- Function: fixes a rod end's ball sideways in an aluminium clevis, and carries the bolt in one of its lugs.
- Distances are from the ball's centre along the bolt.
- Ball: flat face at 7 mm, 10 mm bore.
- Lug: from 9 to 22 mm, with a 13 mm bore.
- Bolt: a 9.98 mm ground shoulder, which ends at 22.5 mm; the washer must bear on the part, not on the shoulder. Its nut and a 16 mm washer press from outside with about 7.5 kN, and the lug may take none of this.
- The eye round the ball is 26 mm across and 10.5 mm wide, with 1 mm chamfers, and tilts 12° each way.
- Load across the bolt: 1,415 N at most, reversing.
- One per actuator, 600 a year.

The clamp force has to pass from washer to ball without squeezing the lug. A steel sleeve through the lug does that. It is turned from free-cutting steel, since it is a plain round piece.

The sleeve is 13.03 mm outside, a light press in the lug, so reversing loads can't work it loose. A collar, 16 mm across and 1.5 mm thick, stops it against the lug's outer face and so sets the ball's place. From the collar it runs 15 mm and meets the ball at 7 mm. The collar's outer face lies at 22 + 1.5 = 23.5 mm, 1 mm past the end of the bolt's shoulder, so the washer bears on the collar.

The 2 mm that stands out between lug and ball is needed for the tilt. At 12° the eye's edge reaches 12 × sin 12° + 5.25 × cos 12° = 7.6 mm, so a lug at 7 mm would be struck.

The smallest section is at the chamfered end, 43 mm². There the clamping gives 7,500 / 43 = 174 MPa, which the steel bears.

The model, in CadQuery:

```python
"""Ball spacer. Pressed through one lug up to its collar; it locates the ball and carries the bolt's shoulder.

Z runs outward along the bolt from the ball's flat face, which is 7 mm from the ball's centre.
"""

import cadquery as cq

BUSH_EDGE = 0.3
LUG_PRESS = 0.03
EYE_BORE = 10
BALL_SPACER_D, BALL_SPACER_OUT, BALL_SPACER_COLLAR = 13, 2, (16, 1.5)
LUG_T = 13
BALL_SPACER_L = BALL_SPACER_OUT + LUG_T

collar, end = BALL_SPACER_COLLAR[0], BALL_SPACER_L + BALL_SPACER_COLLAR[1]

result = (
    cq.Workplane("XY")
    .circle((BALL_SPACER_D + LUG_PRESS) / 2)
    .extrude(BALL_SPACER_L)
    .faces("<Z")
    .edges()
    .chamfer(BUSH_EDGE)
    .union(
        cq.Workplane("XY", origin=(0, 0, BALL_SPACER_L))
        .circle(collar / 2)
        .extrude(BALL_SPACER_COLLAR[1])
    )
    .cut(cq.Workplane("XY").circle(EYE_BORE / 2).extrude(end))
)
```
